- Closes the dead end of a cold-water manifold for good, inside a wet bench.
- The manifold is polypropylene pipe, 32 mm outside with a 3 mm wall. The wall may be up to 15 % thicker, and the pipe's end is sawn square.
- Water at 4 bar, always on while the bench runs.
- Splashes of dilute acid are possible from outside.
- The nearest branch hole is more than 50 mm from the pipe's end.
- 20 a year.

The plug has to stay tight at 4 bar, which pushes on the 26 mm bore with 0.4 x 531 = 212 N. Polypropylene, the pipe's own material, can be welded to it, so no seal or thread is needed.

It is turned from bar as a shank with a head. The shank is 25.1 mm across: it just enters a pipe whose wall is 15 % too thick, and has 0.9 mm of play in a nominal one. At 8 mm long it centres the plug for welding and stays far from the first branch. A 0.5 mm chamfer leads it in.

The head is 32 mm across, flush with the pipe, and 4 mm thick. It covers the whole end face, so the weld runs round the outside where it can be seen. Welded through the full 3 mm of wall, that ring of 29 mm mean diameter sees 212 / 273 = 0.8 MPa.

With a square edge the weld couldn't reach that depth: the head would close on the pipe's square end and leave no groove, so hot gas and rod from outside would fuse only the surface. So the head's edge toward the pipe has a bevel of 3 mm at 45 degrees, which opens a groove down to a nominal pipe's bore for the weld to fill. The foot of the bevel rests on the bore's edge and stops the plug there.

The part in CadQuery (millimetres):

```python
"""Water plug."""

import cadquery as cq

WATER_D = 32
PIPE_WALL = {16: 2, 20: 2, 25: 2.5, 32: 3, 63: 4}


def turned(*profile):
    """A solid of revolution about z, from its half section (radius, z)."""
    return cq.Workplane("XZ").polyline(profile).close().revolve(360, (0, 0, 0), (0, 1, 0))


d = WATER_D

inside = d / 2 - 1.15 * PIPE_WALL[d]  # a pipe's wall may be that much thicker

bevel = PIPE_WALL[d]  # on the head's edge toward the pipe: opens a groove down to the bore for the weld

result = turned((0, -8), (inside - 0.5, -8), (inside, -7.5), (inside, 0), (d / 2 - bevel, 0), (d / 2, bevel), (d / 2, 3.5), (d / 2 - 0.5, 4), (0, 4))
```
